An automatic truck recharges by driving up to a dock, whose two brushes press on two of these contacts. They lie in the face of an insulating block. Datum: the middle of the contact, x along it.

- Current: 100 A at 48 V, for about an hour at a time.
- Brush: touches up to 60 x 18 mm around the middle and may slide along x, so nothing may stand proud.
- The block has 6.6 mm screw holes for it at x = ±45.
- The lead's copper post arrives from behind at x = 22, with an 11.9 mm spigot.
- The second contact lies 32 mm away, centre to centre; keep 8 mm between them.
- Steel screws with 12 mm recesses sit at x = ±70, 14 mm to the outer side; keep 5 mm from them.
- 600 a year, indoors, in dust.

Copper is the plain choice for 100 A and a sliding brush. A flat bar, 120 x 22 x 5 mm, is laser-cut and then countersunk.

The 22 mm width covers the brush and leaves 10 mm to the neighbour. The ends stop at 60 mm with 6 mm corners, about 6 mm clear of the steel screws' recesses. The thickness comes from the screws: an M6 countersink goes 3.4 mm deep, so 5 mm leaves 1.6 mm under the head and a flush face.

A 12 mm hole takes the post's spigot for silver brazing, so this joint doesn't depend on a screw. The narrowest copper is beside that hole, (22 − 12) x 5 = 50 mm², which carries 2 A/mm² and stays cool.

The model, in build123d:

```python
"""Charging contact."""

from functools import cache
from build123d import *

SUB = Mode.SUBTRACT
SIDES = (-1, 1)  # the bar's two ends, along x
CLEAR = {3: 3.4, 4: 4.5, 5: 5.5, 6: 6.6, 8: 9, 10: 11, 12: 13.5, 16: 17}
CONTACT_L = 120
CONTACT_W = 22
CONTACT_T = 5
CONTACT_HOLE_X = 45
CHARGE_R = 6
CONTACT_SINK_D = 13.44
CONTACT_POST_X = 22
CONTACT_SPIGOT_D = 12


def holes(diameter, *points):
    with Locations(*points):
        Circle(diameter / 2, mode=SUB)


@cache
def make_charging_contact():
    with BuildPart() as bar:
        with BuildSketch():
            RectangleRounded(CONTACT_L, CONTACT_W, CHARGE_R)
            holes(CONTACT_SPIGOT_D, (CONTACT_POST_X, 0))
        extrude(amount=-CONTACT_T)
        with Locations(*[(s * CONTACT_HOLE_X, 0) for s in SIDES]):
            CounterSinkHole(CLEAR[6] / 2, CONTACT_SINK_D / 2, counter_sink_angle=90)
    return bar.part


result = make_charging_contact()
```
